The last gear of a walking toy's drive doubles as half of its safety clutch. It turns a hub on the same shaft until a child holds the legs; then it must slide back and slip.

Positions along the shaft, from the gearbox's middle:
- Shaft: steel, 4.6 mm, on which the gear is loose.
- Driving pinion: nylon, 10 teeth, module 0.5, shift +0.25, 12.05 mm away, from x = -1 to 4.5. Reduction 3.8 to 1.
- A wheel beside that pinion ends at x = -1 and reaches to 3.4 mm from our shaft's axis.
- Nylon hub: its face is at x = 4.6. Six radial dogs stand 0.8 mm out of it toward the gear, with 45 degree flanks, 2.2 mm wide at the root and 0.6 mm at the tip, between radii 3.1 and 5.35.
- A coil spring, 6 mm outside and 4.8 mm inside, pushes the gear toward the hub with 6.6 N, and 7.7 N when slipping.
- Slip torque: 52 mN m.

60,000 a year.

Sliding on steel and on nylon, greased or not, points to acetal, and the teeth and clutch face come out of one injection mould.

The ratio asks for 38 teeth, with a shift of -0.25 to suit the pinion. The wheel is 2.8 mm wide, from x = 1 to 3.8. When the clutch slips it moves back by 0.8 mm, stays in full mesh and still clears the neighbouring wheel by 1.2 mm. At 52 mN m the teeth carry 5.5 N.

A ring 0.8 mm high stands on the front face, between radii 3.3 and 5.05, with six notches that match the dogs. Their 45 degree flanks turn torque into a push against the spring, so the gear climbs out instead of breaking teeth.

On the back, the middle stays full as the spring's seat. Round it the wheel is sunk by 1.3 mm to a 1.5 mm web, which evens the walls and gives the gate a place away from the spring. The bore has 0.08 mm of clearance.

The model, in build123d:

```python
"""Output gear. Its z is the x along the shaft, from the gearbox's middle; the hub lies toward +z."""

import math
from build123d import *

WALL = 1.5
RIB_DRAFT = 0.6
LEAD_IN = 0.3  # chamfer of bores and shaft ends
MODULE = 0.5
SHIFT = 0.25
BACKLASH = 0.08
OUTPUT_TEETH = 38
STAGE_ANGLES = (54, 124, 62)  # degrees from the program's x; only the first is used here: the way from this gear's axis to the driving pinion's
GEAR_RUN = 0.08
OUTPUT_WHEEL = (1, 3.8)
CLUTCH_D = 11
CLUTCH_TEETH = 6
CLUTCH_H = 0.8
CLUTCH_SHAFT_D = 4.6
CLUTCH_RING = (3.3, 5.05)
sin, cos, tan = (lambda a, f=f: f(math.radians(a)) for f in (math.sin, math.cos, math.tan))


def anticlockwise(points):
    return list(points if sum(a[0] * b[1] - b[0] * a[1] for a, b in zip(points, [*points[1:], points[0]])) > 0 else points[::-1])


def panel(points, radius=0.0):
    face = Face(Wire.make_polygon(anticlockwise(points)))
    return face.fillet_2d(radius, face.vertices()) if radius else face


def spot(u, v, w, along="y"):
    return Vector({"x": (w, u, v), "y": (u, w, v), "z": (u, v, w)}[along])


def drawn(face, start, end, along="y"):
    """The face drawn straight along an axis."""
    plane = {"x": Plane.YZ.offset(start), "y": Plane.XZ.offset(-start), "z": Plane.XY.offset(start)}[along]
    return Solid.extrude(plane * face, spot(0, 0, end - start, along))


def prism(points, start, end, draft=RIB_DRAFT, radius=0.0, along="y"):
    """The outline, true at start, narrowing toward end by the draft; a negative draft widens it."""
    way = spot(0, 0, end - start, along)
    solid = drawn(panel(points, radius and max(radius, way.length * tan(draft) + 0.2)), start, end, along)
    sides = [face for face in solid.faces() if abs(face.normal_at().dot(way.normalized())) < 0.5]
    return solid.draft(sides, Plane(spot(0, 0, start, along), z_dir=way), draft) if draft else solid


def turned(profile, along="z", at=(0, 0), seam=1):
    """A profile of (place along the axis, radius) revolved; its seam lies on the side of `seam`."""
    axis = Axis(spot(*at, 0, along), spot(0, 0, 1, along))
    out = Vector(0, 0, seam) if along == "y" else Vector(0, seam, 0)
    return Solid.revolve(Face(Wire.make_polygon([axis.position + axis.direction * w + out * r for w, r in profile])), 360, axis)


def hole(at, d, mouth, end, through=False, along="z", land=math.inf):
    """A hole with a lead-in at its mouth; one that goes through has another at its end. It is straight over its last `land` mm."""
    r, way = d / 2, math.copysign(1, end - mouth)
    drafted = max(abs(end - mouth) - LEAD_IN - land, 0)
    wide, lead, past = r + drafted * tan(RIB_DRAFT), way * LEAD_IN, way * LEAD_IN / 10
    near = [(mouth - past, 0), (mouth - past, wide + 1.1 * LEAD_IN), (mouth + lead, wide), *[(end - way * land, r)] * (drafted > 0)]
    far = [(end - lead, r), (end + past, r + 1.1 * LEAD_IN), (end + past, 0)] if through else [(end, r), (end, 0)]
    return turned([*near, *far], along, at)


def involute(teeth, shift, turn=0.0):
    """The outline of a spur gear with 20 degree flanks; a tooth points along the angle `turn`."""
    pitch = MODULE * teeth / 2
    base, tip, root = pitch * cos(20), pitch + MODULE * (1 + shift), pitch - MODULE * (1.25 - shift)
    roll = lambda r: math.sqrt(max(r * r / base**2 - 1, 0)) - math.acos(min(base / r, 1))
    half = lambda r: math.degrees((MODULE * (math.pi / 2 + 2 * shift * tan(20)) - BACKLASH / 2) / (2 * pitch) + roll(pitch) - roll(r))
    low, edges = max(base, root), []
    for k in range(teeth):
        at = lambda r, way, k=k: Vector(r * cos(turn + k * 360 / teeth + way * half(r)), r * sin(turn + k * 360 / teeth + way * half(r)))
        for way in (-1, 1):
            edges.append(Edge.make_three_point_arc(at(low, way), at((low + tip) / 2, way), at(tip, way)))
            if low > root:
                edges.append(Edge.make_line(at(root, way), at(low, way)))
        edges += [Edge.make_line(at(tip, -1), at(tip, 1)), Edge.make_line(at(root, 1), at(root, -1, k + 1))]
    face = Face(Wire(edges))
    return face if face.normal_at().Z > 0 else -face


def wheel_turn(stage, teeth):
    return STAGE_ANGLES[stage] + 180 / teeth


def clutch_teeth():
    face = OUTPUT_WHEEL[1] + CLUTCH_H
    tooth = prism([(-0.3 - CLUTCH_H, face), (0.3 + CLUTCH_H, face), (0.3, face - CLUTCH_H), (-0.3, face - CLUTCH_H)], CLUTCH_RING[0] - 0.2, CLUTCH_D / 2 - 0.15, 0, along="x")
    return [Rot(0, 0, k * 360 / CLUTCH_TEETH) * tooth for k in range(CLUTCH_TEETH)]


start, end = OUTPUT_WHEEL
with BuildPart() as gear:
    extrude(involute(OUTPUT_TEETH, -SHIFT, wheel_turn(0, OUTPUT_TEETH)).moved(Pos(0, 0, start)), end - start, (0, 0, 1))
    add(turned([(end, CLUTCH_RING[0]), (end, CLUTCH_RING[1]), (end + CLUTCH_H, CLUTCH_RING[1]), (end + CLUTCH_H, CLUTCH_RING[0])]))
    add(clutch_teeth(), mode=Mode.SUBTRACT)
    add([turned([(start - 1, 3.8), (start - 1, 7.4), (end - WALL, 7.4), (end - WALL, 3.8)]), hole((0, 0), CLUTCH_SHAFT_D + GEAR_RUN, end, -1)], mode=Mode.SUBTRACT)

result = gear.part
```
